- Holds two small code-reading cameras one above the other, one looking up through a deck and one down through the floor of a steel channel.
- Heights are from the channel's floor. The deck's underside is at 79 mm, and a pallet may press on it.
- The cameras' backs are flat and upright, in one plane, with centres at 21 and 55 mm. Each back has two M4 threads, 8 deep and 16 apart, side by side on the centre. The lower camera's round shoulder, 41 mm across, comes within 0.5 mm of that plane and 1 mm of the channel's floor.
- A circuit board starts 15 mm behind that plane; screw heads must fit in between.
- Each camera weighs about 50 g. Indoor use, with driving shocks.
- One in each robot, 1,000 a year.

Two cameras with their backs in one plane need only one flat upright. It is cut by laser from 5 mm S355, 30 mm wide, and welded by its foot to the channel's floor. The weld runs behind the foot and round its two ends only: a bead in front would foul the lower camera's shoulder.

The full 79 mm height brings its top to the deck's underside, so it also props the deck beside the camera window when a pallet presses there.

Four 4.5 mm holes, at heights of 21 and 55 and 8 mm to each side of the centre, take M4 screws from behind. A 10 mm screw passes the plate and enters the camera by 5 of its 8 mm. Plate and a low screw head together take about 7 mm of the 15 in front of the board. The half millimetre of play in the holes lets each camera be squared to its window.

The part in FreeCAD (millimetres):

```python
"""Camera post.

Z is measured from the ground under the robot, 87 below the channel's floor; the cameras' backs lie at X = 156.
"""

import FreeCAD as App
import Part
from FreeCAD import Vector

DECK_Z = 170
DECK_T = 4
CAMERA_X = 135
FRAME_Z = DECK_Z - DECK_T
FRAME_T = 5
SPINE_Z = 82
SPINE_FLOOR = SPINE_Z + FRAME_T
CAMERA_W = 42
CAMERA_POST_X = CAMERA_X + CAMERA_W / 2
GASKET_Z = FRAME_Z - 4
CLEAR = {3: 3.4, 4: 4.5, 5: 5.8, 6: 6.6, 8: 9, 10: 10.5}
FORE = Vector(1, 0, 0)


def about(middle, size):
    return middle - size / 2, middle + size / 2


def grid(a, b, pitch_a, pitch_b):
    return [(u, v) for u in sorted(set(about(a, pitch_a))) for v in sorted(set(about(b, pitch_b)))]


CAMERA_HOLES, CAMERA_Z = grid(0, 0, 0, 16), (108, GASKET_Z - 20)


def rods(d, points, way, length):
    return [Part.makeCylinder(d / 2, length, Vector(*p), way) for p in points]


p = Part.makeBox(FRAME_T, 30, FRAME_Z - SPINE_FLOOR, Vector(CAMERA_POST_X, -15, SPINE_FLOOR))
holes = rods(CLEAR[4], [(CAMERA_POST_X, y, z) for z in CAMERA_Z for _, y in CAMERA_HOLES], FORE, FRAME_T)

result = p.cut(holes)
Part.show(result)
```
